- Carries the rotor of a stepper motor and drives the customer's coupling.
- Datum: the motor's flange face; minus is outside.
- Coupling: 12 h6, plain, from the face to -30 mm.
- Bearings: 15 mm bore, 11 mm wide, inner ring 21.4 mm across, at 3 to 14 mm and 81.5 to 92.5 mm. Both are pressed on, and the shaft must place them.
- Rotor packs and two axially magnetised rings: 17.5 to 74.5 mm, bonded, bore at least 19 mm. Each sheet has a key tab 2.95 mm wide that reaches in to 8.35 mm from the axis. A pressed ring, 4.7 mm long with an 18.91 mm bore, clamps them from behind.
- The shaft must not short the magnets' flux.
- The rotor is ground on this shaft to run in a 0.1 mm air gap.
- Loads: 100 N sideways at -15 mm, 175 N pull, 4.52 N m.
- 20,000 a year.

Because the shaft passes through both magnets it has to be non-magnetic. Stainless 303 is, and it turns freely from bar.

Diameters step up from the front: 12 mm output, 15.01 mm journal, then a 21 mm abutment from 14 to 17.5 mm. One face of the abutment stops the front bearing, and the packs are stacked against the other. The 18.95 mm seat leaves 0.025 mm all round for adhesive and grips the clamp ring by 0.04 mm. It ends at 81.5 mm as the rear bearing's shoulder, so the height of the packs never moves a bearing.

A 3 mm keyway clocks and drives the sheets. Centre holes at both ends carry the shaft for grinding, and later the whole rotor. Four undercuts, 1.5 mm wide and 0.2 mm deep, let the wheel run out. The weakest is 11.6 mm across, beside the front journal: 100 N on a 17.5 mm lever bends it by 11 MPa, and the torque adds 15 MPa of shear.

The part in CadQuery (millimetres):

```python
"""Shaft."""

import math
import cadquery as cq

STACK_FRONT = 15
SPIGOT_H = 1.5  # the motor's front end shield reaches so far into the stator, toward the packs
LEAD_IN = 0.5  # chamfer on the journals and the output end
BEARING_W = 11
JOURNAL_D = 15.01  # as drawn; 15 k5 is ground to between 15.001 and 15.009
FRONT_BEARING_Z = 3
REAR_BEARING_Z = 81.5
ROTOR_BORE = 19
KEY_W = 3
KEY_DEPTH = 1.3
OUTPUT_D = 12
OUTPUT_L = 30
ROTOR_SEAT_D = 18.95  # leaves room for the adhesive
ROTOR_CLEAR = 1  # from the front end shield to the packs
ABUTMENT_D = 21  # the packs are stacked against it, and the front inner ring bears on its other face
SEAT_CHAMFER = 0.3
UNDERCUT_W = 1.5  # run-out for the grinding wheel
UNDERCUT = 0.2
CENTRE_D = 3.2  # 60 degree centre holes
ROTOR_FRONT = STACK_FRONT + SPIGOT_H + ROTOR_CLEAR
ABUTMENT_Z = FRONT_BEARING_Z + BEARING_W
SHAFT_SHOULDER = FRONT_BEARING_Z - LEAD_IN
SHAFT_END = REAR_BEARING_Z + BEARING_W + LEAD_IN


def lean(depth, angle):
    return depth * math.tan(math.radians(angle))


def half_section(points):
    """A half section through (radius, z), to be revolved about Z."""
    return cq.Workplane("XZ").polyline(points).close()


def ring(outside, bore, height):
    return cq.Workplane("XY").circle(outside / 2).circle(bore / 2).extrude(height)


# Output end 12 h6, journals 15 k5, and the abutment and seat of the packs between them; its own shoulders place both bearings
out, journal, seat, abutment = OUTPUT_D / 2, JOURNAL_D / 2, ROTOR_SEAT_D / 2, ABUTMENT_D / 2
centre, point = CENTRE_D / 2, lean(CENTRE_D / 2, 60)
front, rear, edge = ABUTMENT_Z, REAR_BEARING_Z, SEAT_CHAMFER
shaft = half_section([
    (0, point - OUTPUT_L), (centre, -OUTPUT_L), (out - LEAD_IN, -OUTPUT_L), (out, LEAD_IN - OUTPUT_L), (out, SHAFT_SHOULDER),
    (journal - LEAD_IN, SHAFT_SHOULDER), (journal, SHAFT_SHOULDER + LEAD_IN), (journal, front),
    (abutment - edge, front), (abutment, front + edge), (abutment, ROTOR_FRONT), (seat, ROTOR_FRONT), (seat, rear - edge), (seat - edge, rear),
    (journal, rear), (journal, SHAFT_END - LEAD_IN), (journal - LEAD_IN, SHAFT_END), (centre, SHAFT_END), (0, SHAFT_END - point),
]).revolve(360, (0, 0, 0), (0, 1, 0))
for r, z in ((out, SHAFT_SHOULDER - UNDERCUT_W), (journal, front - UNDERCUT_W), (seat, ROTOR_FRONT), (journal, rear)):
    shaft = shaft.cut(ring(2 * r + 1, 2 * (r - UNDERCUT), UNDERCUT_W).translate((0, 0, z)))

# Keyway that clocks and drives the four packs
keyway = cq.Workplane("XY").box(KEY_W, 2 * KEY_DEPTH, rear - front).translate((0, ROTOR_BORE / 2, (front + rear) / 2))
result = shaft.cut(keyway)
```
